Job: join the fixture plate of a bench robot to the saddle that moves it. Datum is the table's centre, x sideways, y to the rear.

Below, the saddle offers two flat strips, x from 55.5 to 67 mm each side and 70 mm long. They have M5 threads at x ±61, y ±30. A 3 mm locating pin stands 5.5 mm proud at x ±61, y 0. The pins' distance may scatter slightly. Between the strips lies a fixed cover 108 mm wide, over which this part travels. Its top is 1 mm below them; nothing may hang down there.

Above lies a plate 180 mm square. It is held by nine M4 screws from above, on an 80 mm grid centred on the datum; they reach 4.4 mm below its underside. The M5 screws pass down through it too; it has holes for them at x ±61, y −30, −10, 30 and 50. This part should not show beyond the plate's edge.

Work and fixture weigh 5 kg and may stand at the edge. Glue may drip on it. 300 a year.

A flat plate does this job: aluminium 6061, 170 mm square, milled and anodised. It stays 5 mm inside the fixture plate all round.

It is 6 mm thick, which takes the nine M4 screws' 4.4 mm and contains the pins' 5.5 mm. The screws thus hold in 1.1 diameters of thread, which is enough in this aluminium: without the screw's point 3.7 mm bear, or 29 mm² in shear, and at 200 MPa they hold 5.8 kN, while a stainless M4 screw, fully tightened, pulls about 3 kN. The saddle supports only 70 mm of its depth, so the front and rear edges each overhang 50 mm. The plate above, screwed to it at nine points, stiffens it there.

One pin enters a reamed 3 mm hole, which places the table. The other enters a slot 3.02 mm wide with 1 mm of extra length along the line of the pins. It stops rotation and lets the pins' distance scatter.

Eight 5.5 mm holes match those of the plate above. Those at y −10 and 50 meet the saddle's threads when the table stands 20 mm further forward. With only the hole and slot at y 0 it couldn't seat there: the pins would strike solid metal and hold it 5.5 mm up. So it has a second 3 mm reamed hole at x −61, y 20 and a second slot, like the first, at x 61, y 20. In that place the front edge overhangs 70 mm and the rear edge 30 mm; the plate above stiffens them there too.

CAD program (FreeCAD, mm):

```python
"""Table carrier."""

import FreeCAD as App
import Part
from FreeCAD import Vector

SIDES = (-1, 1)
CLEARANCE = {2.5: 2.9, 3: 3.4, 4: 4.5, 5: 5.5, 6: 6.6}
LEAD_IN = 0.3
LOCATING_PIN = (3, 12)
PIN_SLOT_PLAY, PIN_SLOT_RUN = 0.02, 1  # the second pin of each pair stands in a slot, this much wider and longer than the pin
CARRIER = 170
CARRIER_T = 6
TABLE_SCREW_PITCH = 80
SADDLE_SCREW_X, SADDLE_SCREW_Y, SPARE_SCREW_Y = 61, (-30, 30), (-10, 50)


def drilled(d, at, depth):
    return [Part.makeCylinder(d / 2, depth, Vector(x, y, 0)) for x, y in at]


def reamed(d, at, depth):
    lead_ins = [Part.makeCone(d / 2 + LEAD_IN, d / 2, LEAD_IN, Vector(x, y, 0)) for x, y in at]
    return drilled(d, at, depth) + lead_ins


def cut_slot(piece, d, pin, depth):
    """Close across the line of two pins and free along it, so their distance may scatter."""
    x, y = pin
    r, run = (d + PIN_SLOT_PLAY) / 2, PIN_SLOT_RUN / 2
    a, b = Vector(x - run, y - r, 0), Vector(x + run, y - r, 0)
    c, e = Vector(x + run, y + r, 0), Vector(x - run, y + r, 0)
    outline = Part.Wire([
        Part.LineSegment(a, b).toShape(),
        Part.Arc(b, Vector(x + run + r, y, 0), c).toShape(),
        Part.LineSegment(c, e).toShape(),
        Part.Arc(e, Vector(x - run - r, y, 0), a).toShape(),
    ])
    piece = piece.cut(Part.Face(outline).extrude(Vector(0, 0, depth)))
    mouth = [edge for edge in piece.Edges
             if edge.CenterOfMass.distanceToPoint(Vector(x, y, 0)) < d
             and abs(edge.CenterOfMass.z) < 1e-6]
    return piece.makeChamfer(LEAD_IN, mouth)


TABLE_BOLTS = [(s * SADDLE_SCREW_X, y) for s in SIDES for y in SADDLE_SCREW_Y]
SPARE_BOLTS = [(s * SADDLE_SCREW_X, y) for s in SIDES for y in SPARE_SCREW_Y]
TABLE_PINS = [(s * SADDLE_SCREW_X, 0) for s in SIDES]
SPARE_PINS = [(x, y + SPARE_SCREW_Y[0] - SADDLE_SCREW_Y[0]) for x, y in TABLE_PINS]  # where the same pins enter when the table stands further forward
TABLE_SCREWS = [(i * TABLE_SCREW_PITCH, j * TABLE_SCREW_PITCH) for i in (-1, 0, 1) for j in (-1, 0, 1)]
CARRIER_HOLES = {
    "table": drilled(4, TABLE_SCREWS, CARRIER_T),
    "saddle": drilled(CLEARANCE[5], TABLE_BOLTS + SPARE_BOLTS, CARRIER_T),
    "locating pin": reamed(LOCATING_PIN[0], TABLE_PINS[:1], CARRIER_T),
    "spare locating pin": reamed(LOCATING_PIN[0], SPARE_PINS[:1], CARRIER_T),
}


def make_table_carrier():
    carrier = Part.makeBox(CARRIER, CARRIER, CARRIER_T, Vector(-CARRIER / 2, -CARRIER / 2, 0))
    corners = [e for e in carrier.Edges if abs(e.CenterOfMass.z - CARRIER_T / 2) < 1e-6]
    carrier = carrier.makeFillet(1, corners)
    for holes in CARRIER_HOLES.values():
        carrier = carrier.cut(holes)
    carrier = cut_slot(carrier, LOCATING_PIN[0], TABLE_PINS[1], CARRIER_T)
    carrier = cut_slot(carrier, LOCATING_PIN[0], SPARE_PINS[1], CARRIER_T)
    return carrier


result = make_table_carrier()
Part.show(result)
```
